- Hand tool that frees a tapered tip from a live centre's spindle, used at the lathe with a light hammer.
- Datum: the axis of a 7 mm hole straight across the 30 mm spindle nose, countersunk to 8.5 mm at both ends.
- The tip's end is a flat about 7.6 mm wide. It lies 1.6 mm in front of the hole's axis, so it covers 1.9 mm of the hole.
- The tip must move at least 1 mm forward to come loose.
- Freeing force: about 0.9 kN after heavy work.
- The tool must not drop through or jam in the hole.
- Oily hands, coolant. One in each set: 3,000 a year.

A round pin with a sloping end turns a tap into a forward push. At 6.3 mm the pin slides freely in the 7 mm hole. Resting on the hole's rear wall, it moves the tip 6.3 − 5.1 = 1.2 mm, enough to free it.

The slope is 25° to the axis and 11.4 mm long. With friction on both sides, 0.9 kN at the tip takes about 0.7 kN on the pin: too much for a thumb, easy for a hammer. The end keeps a 1 mm blunt edge that will not chip or cut.

The head is 8 mm across and 13 mm long, so it stops in the countersink. The 41 mm in front of it carries the full diameter past the tip.

I turn it from 42CrMo4, mill the slope, harden it to about 45 HRC, tough enough to be struck, and blacken it.

The part in CadQuery (millimetres):

```python
"""Drift. Z is the pin's own axis, not the hole's, with z = 0 at the struck end; the slope faces -X, toward the tapered tip."""

from math import radians, tan
import cadquery as cq

EDGE = 0.3
CORNER_R = 0.5
DRIFT_D, DRIFT_L, DRIFT_HEAD_D, DRIFT_HEAD_L = 6.3, 54, 8, 13
DRIFT_SLOPE, DRIFT_EDGE = 25, 1

# Half section, turned about Z
drift = (
    cq.Workplane("XZ")
    .moveTo(0, 0)
    .lineTo(DRIFT_HEAD_D / 2 - EDGE, 0)
    .lineTo(DRIFT_HEAD_D / 2, EDGE)
    .lineTo(DRIFT_HEAD_D / 2, DRIFT_HEAD_L)
    .lineTo(DRIFT_D / 2 + CORNER_R, DRIFT_HEAD_L)
    .tangentArcPoint((DRIFT_D / 2, DRIFT_HEAD_L + CORNER_R), relative=False)
    .lineTo(DRIFT_D / 2, DRIFT_L)
    .lineTo(0, DRIFT_L)
    .close()
    .revolve(360, (0, 0, 0), (0, 1, 0))
)

# Sloped tip, leaving a flat DRIFT_EDGE wide at the end
tip_x = DRIFT_D / 2 - DRIFT_EDGE
slope_drop = (tip_x + DRIFT_D) / tan(radians(DRIFT_SLOPE))
slope = (
    cq.Workplane("XZ")
    .polyline([(tip_x, DRIFT_L), (-DRIFT_D, DRIFT_L), (-DRIFT_D, DRIFT_L - slope_drop)])
    .close()
    .extrude(DRIFT_D, both=True)
)

result = drift.cut(slope)
```
